- Scale plate of a vacuum gauge, 0 to -100 kPa, with a mark every 5 kPa at least 5 mm apart at the outer edge. Datum: the pointer's axis, x right, y up.
- Zero lies at -39 degrees; full scale is 258 degrees anticlockwise from there. The pointer reaches 25 mm.
- Screwed to a flat seat by two M2 screws at (±4.7, -15.4).
- A 1.5 mm stop pin is staked in at (15.42, -14.01).
- The pointer's 1.47 mm shaft passes through the centre.
- Case bore 60.8 mm. The window's skirt, 57.5 mm inside, ends 0.7 mm in front of the seat. No 1 mm probe may pass between dial and skirt.
- Light, flat, readable at arm's length; no load beyond the staking.
- 50,000 a year.

Everything here follows from the 0.7 mm between seat and skirt. A 0.5 mm sheet leaves a 0.2 mm gap, which shuts out the probe, and a 59 mm disc reaches under the skirt while clearing the case bore. Aluminium is light, stays flat and takes paint.

The marks end at 25.8 mm radius, just beyond the pointer, 12.9 degrees or 5.8 mm apart. Every 20 kPa is bold and the marks halfway between are longer than the plain ones, so the eye can count. A bar crosses zero.

The disc is stamped with its holes: 4.5 mm for the shaft, 2.2 mm for the screws, 1.6 mm for the pin. The marks are vee grooves, 0.18 mm deep and 0.36 mm wide, cut into the sheet and filled with black ink over white paint. They leave 0.32 mm of metal. A bold mark has three grooves side by side at its inner end. Figures still have to be added.

The model, in FreeCAD:

```python
"""Dial."""

import math

import FreeCAD as App
import Part
from FreeCAD import Vector

SCREW_HOLES = [(-4.7, -15.4), (4.7, -15.4)]  # for the M2 screws that hold the dial to its seat
M2_CLEAR = 2.2
DIAL_R, DIAL_T, DIAL_HOLE = 29.5, 0.5, 4.5
ZERO, SWEEP, DIVISIONS, SCALE_R = -39, 258, 20, 25.8
TICK_SHORT, TICK_LONG, TICK_DEPTH = 2.6, 4, 0.18
BOLD_PITCH, BOLD_L, ZERO_BAR = 0.3, 2.6, 5.3
STOP_R = 20.8
STOP_D = 1.5
STOP_HOLE = 1.6
POINTER_REACH, POINTER_ROOT, POINTER_TIP = 25, 2.5, 0.55


def radial(r, angle):
    return Vector(r * math.cos(math.radians(angle)), r * math.sin(math.radians(angle)), 0)


BLADE_AT_STOP = POINTER_ROOT + (POINTER_TIP - POINTER_ROOT) * STOP_R / POINTER_REACH
STOP = radial(STOP_R, ZERO) + radial((STOP_D + BLADE_AT_STOP) / 2, ZERO - 90)


def tick(k):
    """The vee grooves of the mark at k x 5 kPa, each (start, end). Three side by side make a bold mark, or the bar across zero."""
    inner = SCALE_R - (TICK_LONG if k % 4 == 2 else TICK_SHORT)
    lines = [((SCALE_R, 0), (inner, 0))]
    for side in (-BOLD_PITCH, 0, BOLD_PITCH):
        if k == 0:
            lines.append([(inner - BOLD_PITCH + side, y) for y in (-ZERO_BAR / 2, ZERO_BAR / 2)])
        elif k % 4 == 0:
            lines.append(((inner, side), (inner - BOLD_L, side)))
    turn = App.Rotation(Vector(0, 0, 1), ZERO + k * SWEEP / DIVISIONS)
    return [[turn.multVec(Vector(x, y, 0)) for x, y in line] for line in lines]


def groove(start, end):
    along = end - start
    across = Vector(0, 0, 1).cross(along).normalize() * (2 * TICK_DEPTH)
    bottom = start + Vector(0, 0, DIAL_T - TICK_DEPTH)
    top = start + Vector(0, 0, DIAL_T + TICK_DEPTH)
    profile = Part.makePolygon([bottom, top + across, top - across, bottom])
    return Part.Face(profile).extrude(along)


dial = Part.makeCylinder(DIAL_R, DIAL_T)
holes = [Part.makeCylinder(DIAL_HOLE / 2, DIAL_T)]
holes += [Part.makeCylinder(M2_CLEAR / 2, DIAL_T, Vector(x, y, 0)) for x, y in SCREW_HOLES]
holes.append(Part.makeCylinder(STOP_HOLE / 2, DIAL_T, STOP))
dial = dial.cut(holes)

for k in range(DIVISIONS + 1):
    for start, end in tick(k):
        dial = dial.cut(groove(start, end))

result = dial.removeSplitter()
Part.show(result)
```
